- Job: keeps the battery of a wheeled reception robot from sliding forward or back on the floor plate.
- Battery: hard case, 180 mm left to right, 100 mm front to back, 86 mm high, 2.5 kg. Its lower edges have a 2 mm chamfer.
- Datum: centre of the battery on the plate's top face. The plate is 6 mm steel, with an M6 thread 108 mm to the left and one 108 mm to the right.
- A strap of 2 mm steel, 40 mm wide, passes over the battery from left to right and stops it sideways. Its feet lie over the two threads, and one M6 × 10 screw on each side holds strap and part together.
- Free floor: 60 mm forward and back of the datum, 126 mm to either side. Four M6 castor screws come up through the plate 52 mm behind the datum, 56 and 104 mm to either side, and end flush with its top face.
- Load: the battery's full 25 N forward or back, if the robot falls over.
- Dry, indoors. 60 a year.

The strap already stops the battery sideways, so this part only has to hold it front and back. A channel with two lips does that, and two bends in a laser-cut strip of 2 mm S235 need no tool of their own.

The lips stand 100.6 mm apart inside, which leaves 0.3 mm on each side of the case. They rise 18 mm above the tray's floor. With 25 N at the top of a lip, the bend sees 25 × 18 / (180 × 2² / 6) = 4 MPa, so strength doesn't set the thickness.

The screw does: 2 mm of tray and 2 mm of strap leave 6 mm of an M6 × 10, which fills the plate's thread and ends flush.

The tray is 244 mm long. That carries it 14 mm past the centre of each 6.6 mm screw hole and keeps it 4 mm inside the free floor. Powder coating protects it.

The part in CadQuery (millimetres):

```python
"""Battery tray. Its origin is the brief's datum; x runs to the robot's back and y to its right.
The castors and the strap's holes are listed from the robot's upright axis, x to its left and y to its back."""

import cadquery as cq

SIDES = 1, -1
CASTORS = [(side * x, y) for x, y in ((150, -228), (80, 182)) for side in SIDES]  # middles of the castors under the floor plate
CASTOR_BOLTS = 48
BATTERY_SIZE = (180, 100, 86)
BATTERY_Y = 106
TRAY_T = 2
TRAY_LIP = 20
STRAP_BOLT_X = 108
BATTERY_PLAY = 0.3
CLEAR = {2: 2.4, 2.9: 3.4, 3: 3.4, 3.5: 4, 4: 4.5, 4.2: 4.8, 5: 5.5, 6: 6.6, 8: 9}


def corners(size):
    return [(i * size[0] / 2, j * size[1] / 2) for i in (1, -1) for j in (1, -1)]


CASTOR_HOLES = [(x + i, y + j) for x, y in CASTORS for i, j in corners((CASTOR_BOLTS, CASTOR_BOLTS))]
STRAP_HOLES = [(side * STRAP_BOLT_X, BATTERY_Y) for side in SIDES]

TRAY_HALF = (BATTERY_SIZE[1] + TRAY_T) / 2 + BATTERY_PLAY
TRAY_L = 2 * STRAP_BOLT_X + 28
TRAY_HOLES = [(y - BATTERY_Y, -x) for x, y in STRAP_HOLES + CASTOR_HOLES if abs(y - BATTERY_Y) < TRAY_HALF]  # the strap's screws; the nearest castor screws end flush with the plate, under the rear bend, and need no holes

inside = (
    cq.Workplane("XY", origin=(0, 0, TRAY_T))
    .box(2 * TRAY_HALF - TRAY_T, TRAY_L, TRAY_LIP, centered=(True, True, False))
    .edges("|Y and <Z")
    .fillet(TRAY_T)
)
screws = cq.Workplane("XY").pushPoints(TRAY_HOLES).circle(CLEAR[6] / 2).extrude(TRAY_LIP, both=True)

result = (
    cq.Workplane("XY")
    .box(2 * TRAY_HALF + TRAY_T, TRAY_L, TRAY_LIP, centered=(True, True, False))
    .edges("|Y and <Z")
    .fillet(2 * TRAY_T)
    .cut(inside)
    .cut(screws)
)
```
